- Passes 490 kN from the piston of a press cylinder down to a screwed extension, over 220 mm of stroke.
- Datum: its lower end face.
- Top: the piston has an M62 x 1.5 socket, 26 mm deep, whose floor lies 363 mm above the datum and takes the thrust. The piston is closed, so no oil gets inside.
- Bottom: an M50 x 3 spindle screws in, 122 mm deep when its collar is home on the datum. It comes out by 75 mm and may be loaded anywhere in between. An M6 screw 8 mm above the datum must limit its travel.
- Outside: slides in an iron bush of 67 mm bore and through a wiper.
- Grit and damp reach the lower part.
- Make 600 a year.

Since the spindle needs a deep threaded hole anyway, the rod starts as tube: tempered 42CrMo4 with a 40 mm bore, opened to M50 x 3 for the lower 122 mm. The thread ends in a 50.5 mm relief.

The lower end face is loaded most, when the spindle's collar bears on it: inside its chamfer there are 1,347 mm², so 490 kN gives 364 MPa. In the relief, 1,514 mm² see 324 MPa. The tempered steel needs no further hardening.

At the top, an M62 x 1.5 end enters the piston. The rod's end face bears on the socket's floor, and the shoulder below stays 1 mm clear of the piston, so the thread only holds the two together.

The outside is ground to 66.92 mm and hard chromed 20 µm thick, which leaves about 0.04 mm in the bush and resists grit and rust under the wiper. A cross hole takes the M6 stop screw.

The model, in build123d:

```python
"""Rod. A tube: the spindle screws in from below, and the piston bears on its top."""

from build123d import *

ROD_D = 67
STROKE = 220
TIP_Z, PRESS_HEAD_H, COLLAR_H = 1399, 47, 12
ROD_Z = TIP_Z + PRESS_HEAD_H + COLLAR_H
GLAND_Z = 1478
GLAND_FLOOR = 10
RELIEF_W = 4
BARREL_Z = GLAND_Z + GLAND_FLOOR
RETURN_SHUT = 104
GUIDE_FLANGE = 7
RETURN_Z, RETURN_L = BARREL_Z + GUIDE_FLANGE, RETURN_SHUT + STROKE
PISTON_BOSS = 24
PISTON_THREAD = 62
PISTON_SOCKET = 26
PISTON_Z = RETURN_Z + RETURN_L - PISTON_BOSS
ROD_L, ROD_BORE, ROD_GROUND = PISTON_Z + PISTON_SOCKET - ROD_Z, 40, ROD_D - 0.08
ROD_SHOULDER = ROD_L - PISTON_SOCKET - 1
SPINDLE_D = 50
SPINDLE_PITCH = 3
SPINDLE_L = 122
STOP_SCREW_Z = 8
REAR = (0, 1, 0)
UP = (0, 0, 1)
ORIGIN = (0, 0, 0)


def outline(corners, plane=Plane.XY):
    """A closed outline through corners (x, y) or (x, y, radius)."""
    if sum(a[0] * b[1] - b[0] * a[1] for a, b in zip(corners, corners[1:] + corners[:1])) < 0:
        corners = corners[::-1]
    with BuildSketch(plane) as sketch:
        Polygon(*[c[:2] for c in corners], align=None)
        for x, y, radius in [c for c in corners if len(c) == 3]:
            fillet(sketch.vertices().sort_by_distance((x, y, 0))[0], radius)
    return sketch.sketch


def disc(d, plane):
    with BuildSketch(plane) as sketch:
        Circle(d / 2)
    return sketch.sketch


def turn(profile, mode=Mode.ADD):
    """Revolves corners (diameter, z) or (diameter, z, radius) about z."""
    revolve(outline([(c[0] / 2, *c[1:]) for c in profile], Plane.XZ), Axis.Z, mode=mode)


def groove(root, outside, z, width):
    turn([(root, z), (outside, z), (outside, z + width), (root, z + width)], Mode.SUBTRACT)


def bore(d, depth, at=ORIGIN, way=UP):
    extrude(disc(d, Plane(at, z_dir=way)), depth, mode=Mode.SUBTRACT)


d = ROD_GROUND
with BuildPart() as part:
    turn([(SPINDLE_D, 0), (d - 2, 0), (d, 2), (d, ROD_SHOULDER - 0.5), (d - 1, ROD_SHOULDER), (PISTON_THREAD, ROD_SHOULDER), (PISTON_THREAD, ROD_L - 1), (PISTON_THREAD - 2, ROD_L),
          (ROD_BORE, ROD_L), (ROD_BORE, SPINDLE_L), (SPINDLE_D, SPINDLE_L)])
    groove(PISTON_THREAD - 2.3, PISTON_THREAD, ROD_SHOULDER, RELIEF_W)
    groove(ROD_BORE, SPINDLE_D + 0.5, SPINDLE_L, 2 * SPINDLE_PITCH)
    bore(6, ROD_D / 2, (0, 0, STOP_SCREW_Z), REAR)

result = part.part
```
